Water jets and oil mist must stay out of a motor's encoder room, at up to about 80 °C. Your part seals the joint between a flat aluminium bracket, z = 0, and a plastic cover.

The cover's rim stops at z 1.0, on four feet of 2.3 mm radius round its screws. These are on radius 21.6, at 58.2° and every 90°. Four bolt heads rise from the bracket on the same radius, at 32° and every 90°, in pockets of 3 mm radius. Feet and heads are open to the outside, so the seal must pass inside them.

The cover's mouth is 19.3 mm in radius. It steps in to stay 4.35 mm from each bolt's centre and 3.6 mm from each screw's, and between these two it runs straight across the corner, 18.3 mm from the axis. On the flats the rim ends 21 mm from the axis. At 45° and every 90°, a round flute for a mounting screw cuts into the rim from outside, 3.1 mm in radius and centred 24 mm from the axis. The seal has to stay in place while the cover is lowered on. One per motor, 60,000 a year.

NBR stands the oil and the heat. At 50 Shore A it closes under four small screws. The band is 1.25 mm thick, so the feet stop the squeeze at 20%.

Its outline follows the rim, 0.2 mm inside the edge, and its inside follows the cover's mouth. That leaves 1.5 mm of width on the flats, about 1.35 mm past the bolt heads and 1.15 mm past the feet, where the cut-out is 0.15 mm larger than the foot.

So narrow a band would slip out of place by itself. Four lips, each 30° long and in the middle of a side, rise 1.6 mm into the cover's mouth. They are 0.05 mm clear of its wall and narrow toward the top, so they enter easily. The lips rule out cutting from sheet; the gasket is pressed in a mould.

CAD program (build123d, mm):

```python
"""Cover gasket."""

from math import cos, hypot, radians, sin
from build123d import *

FLANGE = 42
HALF = FLANGE / 2
MOUNT_R = 24
LOBE, LOBE_R, FLUTE_BLEND, FLUTE_R = 14.2, 1.2, 3, 3.1  # about each mounting hole, the flute clears an ISO 4762 M3 head on an ISO 7092 washer
BOLT_R = 21.6
TIE_ANGLE = 32
COVER_SCREW_ANGLE = 58.2
HEAD_ROOM_R = 3
GASKET_T = 1.25
GASKET_LIP = 1.6
GASKET_LIP_ARC = 30
FOOT_R = 2.3
COVER_IN_R = 19.3


def polar(r, angle):
    return (r * cos(radians(angle)), r * sin(radians(angle)))


def ring_of(r, count, first):
    return [polar(r, first + k * 360 / count) for k in range(count)]


TIE_HOLES, COVER_HOLES = ring_of(BOLT_R, 4, TIE_ANGLE), ring_of(BOLT_R, 4, COVER_SCREW_ANGLE)
MOUNT_HOLES = ring_of(MOUNT_R, 4, 45)


def outline(points, plane=Plane.XY):
    with BuildSketch(plane) as sketch:
        with BuildLine():
            Polyline(*points, close=True)
        make_face()
    return sketch.sketch


def half_section(points):
    """Radius and height pairs, to revolve about z."""
    return outline(points, Plane.XZ)


def body_outline(z=0):
    """A square with a round flute in each corner, which leaves room for the mounting screws."""
    with BuildSketch(Plane.XY.offset(z)) as sketch:
        RectangleRounded(FLANGE, 2 * LOBE, LOBE_R)
        RectangleRounded(2 * LOBE, FLANGE, LOBE_R)
        Rectangle(2 * MOUNT_HOLES[0][0], 2 * MOUNT_HOLES[0][1])
        with PolarLocations(MOUNT_R, 4, 45):
            Circle(FLUTE_R, mode=Mode.SUBTRACT)
        fillet([v for v in sketch.vertices() if abs(min(abs(v.X), abs(v.Y)) - LOBE) < 0.01 and max(abs(v.X), abs(v.Y)) < HALF - LOBE_R - 0.1], FLUTE_BLEND)
    return sketch.sketch


def corner_rooms(hole, radius, z=0):
    """The room round a hole in each of the four corners, open to the outside."""
    x, y = hole
    side = 5 * radius
    with BuildSketch(Plane.XY.offset(z)) as sketch:
        for turn in range(0, 360, 90):
            with Locations(Rot(0, 0, turn) * Pos(x - radius + side / 2, y - radius + side / 2)):
                RectangleRounded(side, side, radius)
    return sketch.sketch


def head_rooms(z=0):
    return corner_rooms(TIE_HOLES[0], HEAD_ROOM_R, z)


def cover_room(z=0):
    with BuildSketch(Plane.XY.offset(z)) as sketch:
        Circle(COVER_IN_R)
        with Locations(*TIE_HOLES):
            Circle(HEAD_ROOM_R + 1.35, mode=Mode.SUBTRACT)
        with Locations(*COVER_HOLES):
            Circle(FOOT_R + 1.3, mode=Mode.SUBTRACT)
        with PolarLocations(COVER_IN_R, 4, 45):
            Rectangle(2, 6, mode=Mode.SUBTRACT)
        fillet([v for v in sketch.vertices() if hypot(v.X, v.Y) > 18], 0.6)
    return sketch.sketch


with BuildPart() as gasket:
    extrude(offset(body_outline(), -0.2, mode=Mode.PRIVATE), amount=GASKET_T)
    extrude(cover_room(), amount=GASKET_T, mode=Mode.SUBTRACT)
    extrude(head_rooms(), amount=GASKET_T, mode=Mode.SUBTRACT)
    extrude(corner_rooms(COVER_HOLES[0], FOOT_R + 0.15), amount=GASKET_T, mode=Mode.SUBTRACT)
    # four lips keep the narrow band in the cover's mouth
    r, R, top = COVER_IN_R - 0.9, COVER_IN_R - 0.05, GASKET_T + GASKET_LIP
    lip = half_section([(r, 0), (R + 0.3, 0), (R + 0.3, GASKET_T), (R, GASKET_T), (R - 0.15, top), (r + 0.15, top)])
    for turn in range(0, 360, 90):
        revolve(Rot(0, 0, turn - GASKET_LIP_ARC / 2) * lip, revolution_arc=GASKET_LIP_ARC)

result = gasket.part
```
